Two cast uprights carry a delivery robot's trays, and cables run up their open outer sides. Each needs a cover strip that comes off for service. Heights run along the upright from the strip's lower end.
- The upright is a channel 100 mm wide, open outward. Its rim steps out by 16 mm between heights 170 and 197 and back between 707 and 736.
- Three bosses on the centre line, at 86, 436 and 676, stand 3 mm below the rim and have M4 threads. Screw heads are 7.6 mm across and 2.2 mm high, and must not stand proud.
- The arch's shell begins at 806.5.
- The strip must stand less than 4 mm proud of the rim: at its lower end, a flange of the base cover lies that far outside the rim.
- People brush past it; indoors.
- 4,000 a year, and one shape should fit both sides.

A strip 806 mm long that follows the upright's two steps can be drawn straight outward from a mould, so it is injection moulded in ABS. It is 2.4 mm thick, stands 2.5 mm proud of the rim, and is symmetrical about its centre line, so it fits left and right.

At each boss the strip dips into a well whose 2.5 mm floor rests on the boss. A screw head then ends 0.8 mm below the outer face.

The middle hole is round and locates the strip. The outer two, with their wells, are slotted 1.5 mm along it. Slotted across it, they would have lengthwise only the 0.25 mm of play of a 4.5 mm hole on an M4 screw. That is too little: shrinkage that varies by 0.1% changes the 590 mm between the outer holes by 0.59 mm, and 10 degrees of warming adds some 0.4 mm against the aluminium upright, while two such holes together take up 0.5 mm. The slots are 5 mm wide, so each has 1.25 mm of play either way along the strip. Across it, each has 0.5 mm either way for a strip that has bowed a little sideways, and the first shots must show whether such a strip still goes on. The tool's hole pitch must still be corrected after the first shots, and whether production then holds it over 350 mm is to be tested.

CAD program (FreeCAD, mm):

```python
"""Upright skin. z runs up the upright, and the strip's lower end lies at z = 244; x runs outward from the upright's inner face.
KINKS lie on the channel's middle line; the rim, 12 mm further out, bends 3 mm off them."""

import math
import FreeCAD as App
import Part
from FreeCAD import Vector

CLEAR = {3: 3.4, 4: 4.5, 5: 5.5, 6: 6.6}  # ISO 273 medium clearance holes
SHRINK_SLOT = 1.5
HOOP_DEPTH = 100
UPRIGHT_W = 24
UPRIGHT_STEP = 16
KINK_R = 22
KINKS = (417, 444, 948, 977)
UPRIGHT_TOP = 1050
SHELL_WALL, SKIN_FOOT = 2.5, 244
SKIN_SCREWS = (330, 680, 920)
WELL_D = 9
SKIN_WELL = 3
SKIN_SLOT_W = 5  # wider than the round hole, for a strip that has bowed sideways


def slotted(foot_d, top_d, height, slot):
    """A cone from z = 0 up, drawn out along x by the slot."""
    sections = []
    for z, d in ((0, foot_d), (height, top_d)):
        r, h = d / 2, slot / 2
        if slot:
            edges = [
                Part.LineSegment(Vector(-h, -r, z), Vector(h, -r, z)),
                Part.Arc(Vector(h, -r, z), Vector(h + r, 0, z), Vector(h, r, z)),
                Part.LineSegment(Vector(h, r, z), Vector(-h, r, z)),
                Part.Arc(Vector(-h, r, z), Vector(-h - r, 0, z), Vector(-h, -r, z)),
            ]
        else:
            edges = [Part.Circle(Vector(0, 0, z), Vector(0, 0, 1), r)]
        sections.append(Part.Wire([e.toShape() for e in edges]))
    return Part.makeLoft(sections, True, True)


def rounded(corners):
    """A wire through corners of (point, radius), with sharp ends."""
    edges = []
    start = corners[0][0]
    for (before, _), (p, r), (after, _) in zip(corners, corners[1:], corners[2:]):
        a, b = (p - before).normalize(), (after - p).normalize()
        half = a.getAngle(b) / 2
        first, last = p - a * (r * math.tan(half)), p + b * (r * math.tan(half))
        edges.append(Part.LineSegment(start, first).toShape())
        if r:
            middle = p + (b - a).normalize() * (r / math.cos(half) - r)
            edges.append(Part.Arc(first, middle, last).toShape())
        start = last
    edges.append(Part.LineSegment(start, corners[-1][0]).toShape())
    return Part.Wire(edges)


def stave(corners, foot, top):
    """A section, given from the upright's inner face, swept along the upright's kinked line."""
    mid = UPRIGHT_W / 2
    line = [(mid, foot, 0), (mid, KINKS[0], KINK_R), (mid + UPRIGHT_STEP, KINKS[1], KINK_R),
            (mid + UPRIGHT_STEP, KINKS[2], KINK_R), (mid, KINKS[3], KINK_R), (mid, top, 0)]
    path = rounded([(Vector(x, 0, z), r) for x, z, r in line])
    section = rounded([(Vector(x, y, foot), r) for x, y, r in corners + corners[:1]])
    return path.makePipeShell([section], True, False)


def taper(x0, half0, x1, half1, r0=0, r1=0, y=0):
    return [(x0, y - half0, r0), (x1, y - half1, r1), (x1, y + half1, r1), (x0, y + half0, r0)]


def inner_face(z):
    return UPRIGHT_STEP if KINKS[1] < z < KINKS[2] else 0


SKIN_BOSSES = [Vector(inner_face(z) + UPRIGHT_W - SKIN_WELL, 0, z) for z in SKIN_SCREWS]

skin = stave(taper(UPRIGHT_W + 0.1, HOOP_DEPTH / 2, UPRIGHT_W + SHELL_WALL, HOOP_DEPTH / 2 - 0.1, 0, 1.5), SKIN_FOOT, UPRIGHT_TOP)
for point, slot in zip(SKIN_BOSSES, (SHRINK_SLOT, 0, SHRINK_SLOT)):  # screw wells; the middle one locates, the others are slotted lengthwise
    hole = SKIN_SLOT_W if slot else CLEAR[4]
    place = App.Placement(point, App.Rotation(Vector(0, 1, 0), 90))
    well_place = place * App.Placement(Vector(0, 0, SHELL_WALL), App.Rotation())
    boss = slotted(WELL_D + 3.6, WELL_D + 4.4, SKIN_WELL + 1, slot).transformed(place.toMatrix())
    bore = slotted(hole, hole, SKIN_WELL, slot).transformed(place.toMatrix())
    well = slotted(WELL_D - 0.4, WELL_D, SKIN_WELL + 1, slot).transformed(well_place.toMatrix())
    skin = skin.fuse(boss).removeSplitter().cut(bore).cut(well)

result = skin.removeSplitter()
Part.show(result)
```
